A mowing robot's side cutter hangs on a 600 long arm that swings about an upright 25 pin. This part is the arm's bearing housing at the pin.

Heights are from the arm's underside. The arm is a 40 square tube, level, that meets the housing from the side, and its end will be shaped to fit. A fixed plate lies 48 above the underside. On top of the arm, another plate comes within 25 of the pin's axis.

The bearing is a bronze bush, 25 × 32, with a 46.5 long body and a 39 flange that sits under the housing.

The cutter's weight tilts the housing with about 60 N m. If the robot pushes the cutter against a trunk, some 13 kN act across the pin. It works in dust and wet grass. Forty a year.

The bush needs a round, true seat along its whole length, so the housing is a plain ring turned from S235 tube.

It is 47 high. That covers the bush's 46.5 body and leaves 1 under the fixed plate. The full length also spreads the tilting load as far apart as the room allows.

The outside is 44 in diameter. It has to be more than 40 for the arm's whole width to land on it, and less than 50 to clear the plate on the arm. The wall is then 6. With 13 kN across the pin, the two walls see 13,000 / (2 × 6 × 47) = 23 MPa.

Welding the arm to one side pulls the ring out of round, so the 32 bore is finished after welding. The bush is then pressed in from below. Both ends of the bore have a 0.5 chamfer to start it. The outside is powder-coated.

The part in CadQuery (millimetres):

```python
"""Swing hub."""

import cadquery as cq

DISC_TOP = 177
FOOT_Z = 225

SWING_HUB_D, SWING_HUB_HEIGHT = 44, FOOT_Z - 1 - DISC_TOP
SWING_BUSH = 32

result = (
    cq.Workplane("XY")
    .circle(SWING_HUB_D / 2)
    .circle(SWING_BUSH / 2)
    .extrude(SWING_HUB_HEIGHT)
    .edges("%CIRCLE")
    .chamfer(0.5)
)
```
